- Runs along a gantry rail on four rollers and carries a tool or the next axis.
- Datum: carriage middle, rail underside.
- Rail: 45 wide up to 32, 39 over its rods above, top at 45.
- Rollers: 22 x 10, inner ring 9.5, seals sunk 0.3 below its faces, upper faces at 44.5, axes at ±27 along, ±29.5 across.
- Studs: M5 threads on the + side; 5 mm shanks with M5 nuts on the - side, ±27.45 along.
- Plates above: face at 56, M4 at ±42.5 and ±11.5 along, ±35.5 across. Two 12.97 mm rings, 3 deep, centre them round the nuts.
- Belt tensioner at each end: 31 wide, then 19.6 wide to 43.5 from the middle; it moves in 2 mm, drawn by two M2.5 screws at ±7 across, 47.5 up. Belt clamps, 30 wide, enter from above.
- Cover strip: 39 x 3.8, below the face; M4 screws at ±42.5 along, ±13 across.
- Load: 150 N a roller, 1.7 kN in a run-in.
- 800 a year.

Almost every face here locates something, so I mill it from 6061 plate, with the stud holes and ring seats made in one set-up.

The body is 102 x 90 mm and reaches from 31 to 56 above the rail's underside. It clears the rail by 0.5 mm at the sides and top. A 78 x 83 mm pocket houses the rollers and leaves 3.5 mm side walls and 12 mm end walls. Small 9 mm bosses touch only the rollers' inner rings.

The stud nuts sit in 13 mm bores, 6 mm deep, so they stay under the tool face. The same bores receive the centring rings, which saves separate dowel holes.

The strip's recess is 4 mm deep for a 3.8 mm strip. Bolted plates therefore rest on the carriage itself and cannot bend it through the strip and upset the rollers. Below the strip, a 56 x 32 mm hatch gives access to the belt clamps and leaves ledges for them. Stepped pockets at the ends give the tensioners their 2 mm.

CAD program (CadQuery, mm):

```python
"""Carriage."""

import math
import cadquery as cq

EDGE, LEAD = 0.5, 0.3  # edge breaks and lead-ins, large and small
PITCH = {2: 0.4, 2.5: 0.45, 3: 0.5, 4: 0.7, 5: 0.8}  # ISO 261 coarse
DRILL_POINT = 118
ROD_Z = 39.5
CAR_L, CAR_W, CAR_LOW, CAR_TOP, CAR_R = 102, 90, 31, 56, 5
CAR_ROOF, TUNNEL_W, SKIRT_GAP, SKIRT_Z = 45.5, 41, 46, 33.5
POCKET_L, POCKET_W, POCKET_R = 78, 83, 12  # roller pocket
HATCH_L, HATCH_W, HATCH_R, LEDGE_Z = 56, 32, 3, 47.5  # under the strip; the belt clamps slide on its two ledges
TOOL_Y, TOOL_END_X, TOOL_MID_X, TOOL_THREAD = 35.5, 42.5, 11.5, 9  # M4 holes of the tool face
TOOL_CORNERS = [(a * TOOL_END_X, b * TOOL_Y) for a in (-1, 1) for b in (-1, 1)]
TOOL_MIDDLES = [(a * TOOL_MID_X, b * TOOL_Y) for a in (-1, 1) for b in (-1, 1)]
STRIP_W = 39
STRIP_PLAY = 0.1
STRIP_RECESS = 4
STRIP_Z = CAR_TOP - STRIP_RECESS
STRIP_HOLES = [(a * 42.5, b * 13) for a in (-1, 1) for b in (-1, 1)]
ROLLER_X, ROLLER_Y = 27, 29.5
ROLLER_W = 10
BOSS_D, BOSS_Z = 9, ROD_Z + ROLLER_W / 2
STUD_THREAD = 5
THROW = 0.45
STUD_HOLE = 5.02
NUT_SEAT_D = 13
NUT_SEAT_Z = 50
PLAIN_STUDS = [(a * ROLLER_X, ROLLER_Y) for a in (-1, 1)]
ECCENTRIC_STUDS = [(a * (ROLLER_X + THROW), -ROLLER_Y) for a in (-1, 1)]
WING_W, WING_X, BLOCK_W, BLOCK_X = 31, 47.5, 19.6, 43.5  # tensioner: its face plate and the block behind it
TAKE_UP, TENSIONER_PLAY, END_POCKET_R = 2, 0.2, 1.6  # the corners of tensioner and pocket are rounded alike, so that they nest at full take-up
NECK_W = 23.4
PULL_Y = 7
PULL_Z = 47.5
PULL_THREAD = 8


def point_length(d):
    return d / 2 / math.tan(math.radians(DRILL_POINT / 2))


def core_depth(d, thread):
    """The tap drill goes two pitches further than the thread."""
    return thread + 2 * PITCH[d]


def block(length, width, low, top):
    return cq.Workplane(origin=(0, 0, low)).box(length, width, top - low, centered=(True, True, False))


def drilled(workplane, points, d, depth):
    """Blind holes at the points of a workplane, with the drill's point."""
    drill = (
        cq.Workplane("XZ")
        .polyline([(0, 0), (d / 2, 0), (d / 2, -depth), (0, -depth - point_length(d))])
        .close()
        .revolve(360, (0, 0, 0), (0, 1, 0))
        .val()
    )
    return workplane.pushPoints(points).eachpoint(lambda loc: drill.moved(loc), True)


def end_pockets():
    """Room for the tensioners in both ends of the carriage's roof."""
    block_x, block_y = BLOCK_X - TAKE_UP, BLOCK_W / 2 + TENSIONER_PLAY
    wing_x, wing_y = WING_X - TAKE_UP, WING_W / 2 + TENSIONER_PLAY
    outer_x = CAR_L - wing_x  # well outside the carriage
    pocket = (
        cq.Workplane()
        .polyline([
            (block_x, -block_y), (wing_x, -block_y), (wing_x, -wing_y), (outer_x, -wing_y),
            (outer_x, wing_y), (wing_x, wing_y), (wing_x, block_y), (block_x, block_y),
        ])
        .close()
        .extrude(CAR_TOP)
        .edges("|Z")
        .fillet(END_POCKET_R)
    )
    return pocket, pocket.rotate((0, 0, 0), (0, 0, 1), 180)


top = cq.Workplane(origin=(0, 0, CAR_TOP))

part = (
    block(CAR_L, CAR_W, CAR_LOW, CAR_TOP)
    .edges("|Z").fillet(CAR_R)
    .faces("<Z or >Z").edges().chamfer(EDGE)
)
part = part.cut(block(CAR_L, STRIP_W + 2 * STRIP_PLAY, STRIP_Z, CAR_TOP))

# way for the rail
part = part.cut(block(CAR_L, SKIRT_GAP, CAR_LOW, SKIRT_Z))
part = part.cut(block(CAR_L, TUNNEL_W, CAR_LOW, CAR_ROOF))
part = part.cut(block(POCKET_L, POCKET_W, CAR_LOW, CAR_ROOF).edges("|Z").fillet(POCKET_R))

# seats of the rollers' inner rings
part = part.union(
    cq.Workplane(origin=(0, 0, BOSS_Z))
    .pushPoints(PLAIN_STUDS + ECCENTRIC_STUDS)
    .circle(BOSS_D / 2)
    .extrude(CAR_ROOF - BOSS_Z)
)

for pocket in end_pockets():
    part = part.cut(pocket)
for width, floor in ((HATCH_W, LEDGE_Z), (NECK_W + 2 * TENSIONER_PLAY, CAR_ROOF)):
    part = part.cut(block(HATCH_L, width, floor, STRIP_Z).edges("|Z").fillet(HATCH_R))

# stud holes, with seats for the nuts of the eccentric ones
part = (
    part.copyWorkplane(top)
    .pushPoints(PLAIN_STUDS)
    .cskHole(STUD_THREAD, STUD_THREAD + 2 * EDGE, 90, CAR_TOP - BOSS_Z)
    .copyWorkplane(top)
    .pushPoints(ECCENTRIC_STUDS)
    .cskHole(NUT_SEAT_D, NUT_SEAT_D + 2 * LEAD, 90, CAR_TOP - NUT_SEAT_Z)
    .copyWorkplane(top)
    .pushPoints(ECCENTRIC_STUDS)
    .hole(STUD_HOLE, CAR_TOP - BOSS_Z)
)

# tool face
part = (
    part.cut(drilled(top, TOOL_CORNERS, 4 - PITCH[4], core_depth(4, TOOL_THREAD)))
    .copyWorkplane(top)
    .pushPoints(TOOL_CORNERS)
    .cskHole(4, 4 + 2 * EDGE, 90, TOOL_THREAD)
    .copyWorkplane(top)
    .pushPoints(TOOL_MIDDLES)
    .cskHole(4, 4 + 2 * EDGE, 90, CAR_TOP - CAR_ROOF)
)

part = (
    part.copyWorkplane(cq.Workplane(origin=(0, 0, STRIP_Z)))
    .pushPoints(STRIP_HOLES)
    .hole(4, STRIP_Z - CAR_ROOF)
)

# pull screws of the tensioners
for end in (-1, 1):
    face = cq.Workplane(cq.Plane((end * (BLOCK_X - TAKE_UP), 0, PULL_Z), (0, 1, 0), (end, 0, 0)))
    points = [(-PULL_Y, 0), (PULL_Y, 0)]
    part = (
        part.cut(drilled(face, points, 2.5 - PITCH[2.5], core_depth(2.5, PULL_THREAD)))
        .copyWorkplane(face)
        .pushPoints(points)
        .hole(2.5, PULL_THREAD)
    )

result = part
```
